A pane on our glazing robot may turn half a turn each way and a little over, 182°, before its vacuum tubes wind too tight. A fixed stop can't allow more than one turn in total, so we want a loose piece that is carried along between two stops.

The frame turns with a round housing, 79 mm outside, on which the piece can lie. From the fixed disc above, a 16 mm dowel points down at 60 mm radius. Around the housing the frame has a ring whose inner edge is at 70 mm radius, with one notch, whose straight floor lies 79.6 mm from the centre at its middle and 86 mm at its corners. The notch will be cut to suit your piece. Between the frame's plate and the disc there is 17 mm of height.

Someone swinging the frame hard into its stop gives about 180 Nm. Dirt and water get in. 120 a year.

The piece is a flat ring with one finger. The dowel meets the finger, carries it to one end of the notch and stops there. Coming back round, it meets the finger's other side and carries it to the other end. The notch thus gives back the angle that finger and dowel take up.

The bore is 79.6 mm, loose enough to turn on the housing despite dirt. The ring is 100 mm outside, so it stays inside the dowel's path, which begins at 52 mm radius. The finger reaches 77 mm, 7 mm into the notch. At 79 mm its corners would swing at 79.4 mm, 0.2 mm short of the middle of the notch's floor, while the loose ring can shift 0.3 mm, so the finger could rub or jam there before it reached its stop. At 77 mm they swing at 77.4 mm and stay 1.9 mm clear even with the ring shifted, provided the notch's floor is left where it is; the 7 mm in the notch bear the load at under 25 N/mm².

180 Nm at the notch is about 2.45 kN, acting some 15.5 mm beyond the point where the dowel touches the finger, 58 mm out: 38 Nm. A finger 16 mm wide and 16 mm thick takes that at about 56 N/mm². The same thickness leaves 1 mm of free height under the disc.

It is laser-cut from S355 plate, tumbled to take off the edges, and zinc plated so that it keeps sliding.

CAD program (CadQuery, mm):

```python
"""Stop collar."""

import cadquery as cq

HOUSING_D = 79
COLLAR_D = 100
COLLAR_T = 16
FINGER_R = 77  # its corners clear the notch's floor, even with the ring shifted
FINGER_W = 16


def make_stop_collar():
    """Lies loose round the spindle housing; the turntable's dowel carries its finger to either end of the notch in the index ring."""
    finger = cq.Workplane("XY").box(FINGER_R, FINGER_W, COLLAR_T, centered=(False, True, False))
    bore = cq.Workplane("XY").circle(HOUSING_D / 2 + 0.3).extrude(COLLAR_T)
    return cq.Workplane("XY").circle(COLLAR_D / 2).extrude(COLLAR_T).union(finger).cut(bore)


result = make_stop_collar()
```
